Behind the calf, a leg brace has a hard shell whose inside is close to a 63 mm radius about an upright axis, and this part, glued into it, cushions it against the skin. The shell's back is 81 mm tall, and separate side pads begin 11 mm behind the axis. For slim calves a foam filler 48 mm tall is dropped in from above. It has a dovetail on its back, whose flanks lie on radii from the axis 56° apart and reach out to 62 mm; this part must locate it, carry it from below, and let it be lifted out by hand. The calf presses here at each step, with sweat and disinfectant wipes. One is needed per brace, 150 a year.

Closed-cell EVA foam cushions and wipes clean. At 6 mm thick its inner radius becomes 57 mm. It is cut flat from sheet and formed hot, which needs only a simple form.

The blank is 156 × 70 mm, within the shell's 81 mm, and wraps 145°, so it stops short of the side pads. Its corners are 12 mm.

A notch in the upper edge, 59 mm wide and 48 mm deep, takes the filler. Its sides are cut square to the sheet. Once the pad is bent they lie on radii, so the notch is narrower toward the skin and holds the dovetail without any bevel cut. The 22 mm of foam left below is the floor that the filler stands on, and it keeps the pad in one piece.

The part in CadQuery (millimetres):

```python
"""Calf pad. Y points up, from the middle of its height; the shell's axis runs along Y through x = 2, z = 63."""

from math import acos, cos, degrees, pi, sin, tan
import cadquery as cq

CALF_Y = 71.5
SLIP = 0.2
BAR_T = 6
GUIDE_FLOOR = 3
CALF_T = 2.5
CALF_PAD_T = 6
CALF_PAD_H, CALF_PAD_WRAP = 70, 145
FILLER_H = 48
DOVETAIL = 56
GUIDE_BASE = GUIDE_FLOOR + BAR_T / 2
CALF_OUT = CALF_Y - GUIDE_BASE

CALF_PAD_R = CALF_OUT - CALF_T - CALF_PAD_T
CALF_PAD_OUT = CALF_PAD_R + CALF_PAD_T
CALF_PAD_MID = CALF_PAD_R + CALF_PAD_T / 2  # the bend keeps its flat length here
CALF_PAD_END = 2  # straight, before and after the bend
CORNER_R = 12

AXIS = cq.Vector(CALF_PAD_END, 0, CALF_PAD_OUT)
BORDER = acos(1 - CALF_PAD_END / CORNER_R)  # where a corner's arc runs into the bend
CORNER_WRAP = (CORNER_R - CALF_PAD_END) / CALF_PAD_MID


def sector(r0, r1, y0, y1, start, end):
    """A part of a ring round the shell's axis, between two angles from the start of the bend."""
    return (
        cq.Workplane("YZ", origin=AXIS)
        .moveTo((y0 + y1) / 2, -(r0 + r1) / 2)
        .rect(y1 - y0, r1 - r0)
        .revolve(end - start, (0, 0), (-1, 0))
        .rotate(AXIS, AXIS - cq.Vector(0, 1, 0), start)
    )


def corner(angle):
    """A point on the flat blank's rounded corner, from its end edge (0) to its long edge (pi / 2)."""
    return CORNER_R * (1 - cos(angle)), CALF_PAD_H / 2 - CORNER_R * (1 - sin(angle))


def corner_section(depth):
    """The bent corners' outline, on a level plane at a depth below the axis."""
    flat = [corner(BORDER + (pi / 2 - BORDER) * k / 10) for k in range(11)]
    upper = [(depth * tan((x - CALF_PAD_END) / CALF_PAD_MID), y) for x, y in flat]
    lower = [(x, -y) for x, y in reversed(upper)]
    steps = [float(k) for k in range(11)]
    return (
        cq.Workplane("XY", origin=AXIS - cq.Vector(0, 0, depth))
        .spline(upper, parameters=steps)
        .lineTo(*lower[0])
        .spline(lower, parameters=steps)
        .close()
        .val()
    )


# Straight end, with the first part of its rounded corners
x_end, y_end = corner(0)
x_mid, y_mid = corner(BORDER / 2)
x_bend, y_bend = corner(BORDER)
tab = (
    cq.Workplane("XY")
    .moveTo(x_end, -y_end)
    .lineTo(x_end, y_end)
    .threePointArc((x_mid, y_mid), (x_bend, y_bend))
    .lineTo(x_bend, -y_bend)
    .threePointArc((x_mid, -y_mid), (x_end, -y_end))
    .close()
    .extrude(CALF_PAD_T)
)

# The rest of the corners, with their edges square to the bent sheet
wedge = cq.Solid.makeLoft(
    [corner_section(CALF_PAD_OUT + 1), corner_section(CALF_PAD_R - 2)], True
)
corners = sector(
    CALF_PAD_R, CALF_PAD_OUT, -CALF_PAD_H / 2 - 5, CALF_PAD_H / 2 + 5, -5, degrees(CORNER_WRAP) + 5
).intersect(cq.Workplane(obj=wedge))

end = tab.union(corners)

# The other end is the same, turned over about the middle of the wrap
middle = CALF_PAD_WRAP / 2
across = cq.Vector(sin(middle * pi / 180), 0, -cos(middle * pi / 180))
other_end = end.rotate(AXIS, AXIS + across, 180)

shell = sector(
    CALF_PAD_R,
    CALF_PAD_OUT,
    -CALF_PAD_H / 2,
    CALF_PAD_H / 2,
    degrees(CORNER_WRAP),
    CALF_PAD_WRAP - degrees(CORNER_WRAP),
)

# The notch's square-cut sides close in as the pad is bent, and so make a dovetail.
half_notch = DOVETAIL / 2 + degrees(SLIP / CALF_PAD_MID)
notch = sector(
    CALF_PAD_R - 5,
    CALF_PAD_OUT + 5,
    CALF_PAD_H / 2 - FILLER_H,
    CALF_PAD_H / 2 + 5,
    middle - half_notch,
    middle + half_notch,
)

result = shell.cut(notch).union(end).union(other_end)
```
